- Holds the drive of a 500 kg welding turntable at the end of a tilting arm. Zero: table axis, at the reducer's seat; the arm lies toward -x.
- Arm: face at x = -390, centred at z = -70. Six M20 threads at y = ±205, 90 apart in height; two 12 mm pins at y = ±120; 120 mm cable opening.
- Reducer, upward: flange 250, pilot 200 x 10, eight M10 on 228. Its 176 mm wheel runs in oil down to z = -52, round a 62 mm sleeve that turns with the table.
- Motor, hanging: axis at (-78, 78), face at z = -82, pilot 110, four M8 on 145; flange 130 square, one side toward the table axis. Its 52 mm pinion drives the wheel and reaches up to z = -32.
- Three brush holders, 36 x 82, at radius 150, on -x and 40° to each side; seats at z = 58, two M6 each, 64 apart, square to the radius. A 20 mm cable leads down from them.
- Mastering bracket, on +y: foot 24 x 50, from y = 133 outward; seat at z = 58, two M6 at y = 159 and 174.
- A ring turns at z = 119.
- Load at the arm's face: 3,500 N m.
- Spatter; 80 a year.

One piece has to hold a reducer, an offset motor and an oil-tight gear room, and cantilever from a flange. Ductile iron, sand-cast with cores, does this at 80 a year without a die.

The body is a round pot of 404 mm, open below so that the motor can hang through it. The roof is wide enough for the three brush seats, whose holders reach out to a radius of about 173 mm. A neck 300 mm wide joins the pot to a 30 mm flange with six 22 mm holes and two reamed ones. Walls are about 11 mm, and the open lower rim is thickened.

The gear room is cored inside the pot. A lip seal in its floor runs on the sleeve, and a plug drains it.

Milling comes from three sides: reducer, seal, brush and bracket seats from above, the motor's seat from below, and the flange. A 24 mm hole in the neck's roof takes the cable's grommet.

The model, in CadQuery:

```python
"""Turn housing. The z axis is the table's; z = 0 lies 515 below the reducer's seat, which is the brief's zero."""

import math
import cadquery as cq

CENTRE = ((0, 0),)
DRAFT = 1.2
STOCK = 3
LEAD_IN = 0.5
CORD = 2.5
SQUEEZED = 0.8
PITCH = {6: 1, 8: 1.25, 10: 1.5}
CLEAR = {20: 22}
TOOLING_D = 7  # holes that hold a casting on the mill's table
INDEX_X = 1515
MOTOR = dict(pilot=110, pcd=145, screw=8, reach=50)
REDUCER = dict(d=250, pcd=228, n=8, screw=10, pilot=200)
GAUGE_BRACKET = dict(w=24, foot=50, screws=((26, 0), (41, 0)))
STAGE = dict(module=2, pinion=24, wheel=86, room=184, nest=58)
ROOM_DEPTH = 58
ROOM_BACK = 70
MOTOR_BACK = 82
MOTOR_PILOT, REDUCER_PILOT = 3, 10
SLEEVE = dict(d=62)
SEAL = dict(d=80, width=7)  # DIN 3760, 62 x 80 x 7
MOTOR_ANGLE = 135  # where the motor lies round its reducer's seat
CRANK = dict(end=900)
SPACER = dict(length=225, w=470)
JOINT_Z, JOINT_BOLTS = 445, tuple((y, z) for y in (-205, 205) for z in (-90, 0, 90))
JOINT_PINS = ((-120, 0), (120, 0))
POT = dict(d=404, bottom=320, top=575, seat=515, neck=300, neck_top=545, flange=30, wall=12, brush=150, brushes=(0, 40, -40), port=-270)
HUB = dict(d=240)
POT_FLANGE = CRANK["end"] + SPACER["length"] - INDEX_X


def level(z, x=0, y=0):
    return cq.Plane((x, y, z), (1, 0, 0), (0, 0, 1))


def moved(plane, x=0, y=0, z=0):
    return cq.Plane(plane.toWorldCoords((x, y, z)), plane.xDir, plane.zDir)


def polar(r, angle):
    return r * math.cos(math.radians(angle)), r * math.sin(math.radians(angle))


def ring(pcd, n):
    return [polar(pcd / 2, 360 * (k + 0.5) / n) for k in range(n)]


def corners(w, h):
    return [(i * w / 2, j * h / 2) for i in (-1, 1) for j in (-1, 1)]


def pilot_bore(d):
    """The bore for a bought unit's pilot, whose size is given."""
    return round(1.0003 * d, 2)


def polygon(points):
    """A sketch through (x, y) or (x, y, corner radius)."""
    sketch = cq.Sketch().polygon([point[:2] for point in points + points[:1]])
    for x, y, *radius in points:
        if radius:
            sketch = sketch.reset().vertices(cq.selectors.NearestToPointSelector((x, y, 0))).fillet(radius[0])
    return sketch.reset()


def spun(plane, points):
    """Revolves (radius, height) points about the plane's normal."""
    profile_plane = cq.Plane(plane.origin, plane.xDir, plane.yDir * -1)
    return cq.Workplane(profile_plane).placeSketch(polygon(points)).revolve(360, (0, 0), (0, 1))


def plate(plane, w, h, radius, height, taper=0):
    """A block with rounded corners."""
    outline = cq.Sketch().rect(w, h).vertices().fillet(radius).reset()
    return cq.Workplane(plane).placeSketch(outline).extrude(height, taper=taper)


def drilled(plane, d, depth, at=CENTRE):
    return cq.Workplane(plane).pushPoints(at).circle(d / 2).extrude(-depth)


def tapped(plane, m, depth, at=CENTRE):
    pitch = PITCH[m]
    return drilled(plane, m, depth, at).union(drilled(plane, round(m - pitch, 1), depth + 3 * pitch, at))


def fitted(plane, d, depth):
    """A round pocket for a fit, which has a lead-in."""
    return spun(plane, [(0, -depth), (d / 2, -depth), (d / 2, -LEAD_IN), (d / 2 + LEAD_IN, 0), (0, 0)])


def spot_face(plane, w, h, radius):
    return plate(plane, w, h, radius, STOCK + 1)


def pot_plan(inset, z):
    """The turn housing from above: a round pot and its neck."""
    r, half, fillet = POT["d"] / 2 - inset, POT["neck"] / 2 - inset, 80 + inset
    end = POT_FLANGE + 15 + max(3 * inset, 0)
    x, y = -math.sqrt((r + fillet) ** 2 - (half + fillet) ** 2), half + fillet
    touch_x, touch_y = x * r / (r + fillet), y * r / (r + fillet)
    return (
        cq.Workplane(level(z))
        .moveTo(end, -half)
        .lineTo(x, -half)
        .tangentArcPoint((touch_x, -touch_y), relative=False)
        .threePointArc((r, 0), (touch_x, touch_y))
        .tangentArcPoint((x, half), relative=False)
        .lineTo(end, half)
        .close()
    )


TURN_FACE = level(POT["seat"])
BRUSH_SCREWS = ((0, 32), (0, -32))
TURN_PLUG_FACE = cq.Plane((45, -45, POT["seat"] - ROOM_BACK), (1, 0, 0), (0, 0, -1))  # drains as drawn, and fills with the table tilted over
TURN_GAUGE = cq.Plane((0, HUB["d"] / 2 + 13, POT["top"] - 2), (0, 1, 0), (0, 0, 1))

flange = cq.Plane((POT_FLANGE, 0, JOINT_Z), (0, 1, 0), (-1, 0, 0))

# Where the spur stage's motor is screwed on; it looks away from the reducer.
centre_distance = STAGE["module"] * (STAGE["pinion"] + STAGE["wheel"]) / 2
pad = cq.Plane(
    (*polar(centre_distance, MOTOR_ANGLE), POT["seat"] - MOTOR_BACK),
    (*polar(1, MOTOR_ANGLE), 0),
    (0, 0, -1),
)

# The pattern
lid_r, neck_top, top = POT["d"] / 2 - 14, POT["neck_top"], POT["top"]
pattern = (
    pot_plan(0, POT["bottom"])
    .extrude(neck_top - POT["bottom"], taper=DRAFT)
    .union(pot_plan(-7, POT["bottom"]).extrude(36, taper=3))
    .union(spun(level(0), [(0, neck_top - 20), (lid_r, neck_top - 20), (lid_r - 2, top, 8), (0, top)]))
    .union(plate(level(POT["bottom"], POT_FLANGE + POT["flange"] / 2), POT["flange"] + 12, SPACER["w"] + 4, 8, 252, taper=DRAFT))
)

# The cored room for the reducer and its wheel, with its print
shroud, room = REDUCER["d"] / 2 + 3, STAGE["room"] / 2
gear_core = spun(TURN_FACE, [(0, -ROOM_DEPTH), (room, -ROOM_DEPTH, 3), (room, STOCK), (shroud, STOCK), (shroud, 100), (0, 100)])

# A cover core that forms a flat without draft, on which the casting stands on the mill.
resting_flat = cq.Workplane("YZ", origin=(POT["d"] / 2 - 2, 0, POT["bottom"] + 50)).rect(170, 140).extrude(30)

cores = (
    pot_plan(POT["wall"] - 2, POT["bottom"] - 40)
    .extrude(neck_top - POT["wall"] - POT["bottom"] + 40, taper=DRAFT)
    .cut(spun(TURN_FACE, [(0, -ROOM_BACK), (106, -ROOM_BACK, 8), (106, -36, 6), (142, -30, 8), (142, 40), (0, 40)]))
    .cut(plate(moved(pad, 15, 0, STOCK), 166, 136, 14, -30))
    .cut(drilled(pad, 84, 70))
    .union(cq.Workplane("YZ", origin=(POT_FLANGE - 50, 0, JOINT_Z)).circle(60).extrude(120))
    .union(gear_core)
    .union(resting_flat)
    .union(
        cq.Workplane("YZ", origin=(POT_FLANGE + POT["flange"], 0, JOINT_Z))
        .pushPoints([(side * (POT["neck"] / 2 + 60), 0) for side in (1, -1)])
        .rect(90, 290)
        .extrude(30)
    )
)

housing = pattern.cut(cores)

# Tooling holes; those in the flange have screws that lie under the face that is milled.
housing = housing.cut(drilled(level(top), TOOLING_D, 46, [(165, 0), (-300, 90), (-300, -90)]))
sunk = moved(flange, z=8)
housing = housing.cut(drilled(sunk, TOOLING_D, POT["flange"] + 8, corners(440, 90)))
for x, y in corners(440, 90):
    housing = housing.cut(spun(moved(sunk, x, y), [(0, -14 - 0.3 * 16), (8, -14), (8, 0), (0, 0)]))

# The reducer's seat
housing = (
    housing.cut(drilled(moved(TURN_FACE, z=STOCK + 1), REDUCER["d"] + 2, STOCK + 1))
    .cut(fitted(TURN_FACE, pilot_bore(REDUCER["pilot"]), REDUCER_PILOT + SQUEEZED * CORD))
    .cut(tapped(TURN_FACE, REDUCER["screw"], 18, ring(REDUCER["pcd"], REDUCER["n"])))
)

# The seal's seat
floor = moved(TURN_FACE, z=-ROOM_DEPTH)
housing = housing.cut(fitted(floor, SEAL["d"], SEAL["width"])).cut(
    drilled(moved(floor, z=-SEAL["width"]), SLEEVE["d"] + 1.5, 30 - SEAL["width"])
)

# The brushes' seats
for angle in POT["brushes"]:
    brush = cq.Plane((*polar(-POT["brush"], angle), top - 2), (*polar(1, angle), 0), (0, 0, 1))
    housing = housing.cut(spot_face(brush, 44, 90, 11)).cut(tapped(brush, 6, 12, BRUSH_SCREWS))

# The gauge's seat
housing = housing.cut(
    spot_face(moved(TURN_GAUGE, GAUGE_BRACKET["foot"] / 2), GAUGE_BRACKET["foot"] + 14, GAUGE_BRACKET["w"] + 10, 11)
).cut(tapped(TURN_GAUGE, 6, 13, GAUGE_BRACKET["screws"]))

housing = housing.cut(drilled(level(neck_top), 24, POT["wall"] + 1, [(POT["port"], 0)]))

# The motor's seat
depth = MOTOR_PILOT + SQUEEZED * CORD
housing = (
    housing.cut(spot_face(pad, 134, 140, 11))
    .cut(fitted(pad, pilot_bore(MOTOR["pilot"]), depth))
    .cut(drilled(moved(pad, z=-depth), STAGE["nest"], MOTOR["reach"] + 3 - depth))
    .cut(tapped(pad, MOTOR["screw"], 16, ring(MOTOR["pcd"], 4)))
)

housing = housing.cut(drilled(TURN_PLUG_FACE, 10, ROOM_BACK - ROOM_DEPTH))

# The flange: the stock above the plane comes off.
housing = (
    housing.cut(cq.Workplane(flange).rect(SPACER["w"] + 8, 264).extrude(7))
    .cut(drilled(flange, CLEAR[20], POT["flange"], JOINT_BOLTS))
    .cut(drilled(flange, 12, 16, JOINT_PINS))
)

result = housing
```
